Where a flat five-core lead leaves a small servo case, something must keep the nylon edge off the wires and hold them still as the car shakes.

Interfaces, measured from the end wall's outer face and the lead's axis:
- lead: five cores of 0.9 mm side by side;
- wall: 1 mm thick, with a notch 6.4 mm wide and 3.2 mm high, centred on the lead, its sides leaning in 3° toward the top;
- the notch is open below until a screwed cover closes it;
- inside, 2.2 mm of depth is free behind the wall, 8.4 mm wide and 4.8 mm high;
- outside, the car has a channel 10 mm wide that reaches 8 mm out, in which the lead also turns.

It must go in without tools and stay put once the cover is on. Grease may touch it. 100,000 a year.

The open notch allows a one-piece plug that slides in from below and is trapped by the cover. Nitrile rubber suits the grease and can be squeezed.

The neck is moulded 3.7 mm high for a 3.2 mm notch. Closing the cover takes up the 0.5 mm and presses the rubber onto the cores, so no clip or glue is needed. Its sides lean 3° like the notch.

An 8 x 4.4 mm flange, 0.9 mm thick, stops it from being pulled out. The neck is 1.1 mm long, 0.1 mm more than the wall, so it drops in freely. Outside, the body tapers over 4 mm to 6.2 x 2.6 mm; the thinner tip bends more easily and spreads the lead's bend.

The cores share one slot of 4.5 x 0.9 mm, formed by a slide in the tool.

CAD program (build123d, mm):

```python
"""Grommet. Strain relief about the lead's axis; x = 0 is the end wall's outer face. Its neck is drawn free; the bottom cover squeezes it onto the lead."""

from build123d import *

floor_seam_z = 2.2
shut_off = 3
ways = 5
core_d = 0.9
lead_z = 3.8
grommet_out, grommet_tip_w, grommet_tip_h, grommet_r = 4, 6.2, 2.6, 1
grommet_w, grommet_h, grommet_neck_w, grommet_neck_l, grommet_flange, grommet_squeeze = 8, 4.4, 6.4, 1.1, 0.9, 0.5
grommet_slot, grommet_neck_h = (ways * core_d, core_d), 2 * (lead_z - floor_seam_z)

with BuildPart() as grommet:
    with BuildSketch(Plane.YZ):
        RectangleRounded(grommet_w, grommet_h, grommet_r)
    with BuildSketch(Plane.YZ.offset(-grommet_out)):
        RectangleRounded(grommet_tip_w, grommet_tip_h, grommet_r)
    loft()
    with BuildSketch(Plane.YZ):
        Trapezoid(grommet_neck_w, grommet_neck_h + grommet_squeeze, 90 - shut_off)
    extrude(amount=grommet_neck_l)
    with BuildSketch(Plane.YZ.offset(grommet_neck_l)):
        RectangleRounded(grommet_w, grommet_h, grommet_r)
    extrude(amount=grommet_flange)
    with BuildSketch(Plane.YZ):
        SlotOverall(*grommet_slot)
    extrude(amount=grommet_out, both=True, mode=Mode.SUBTRACT)

result = grommet.part
```
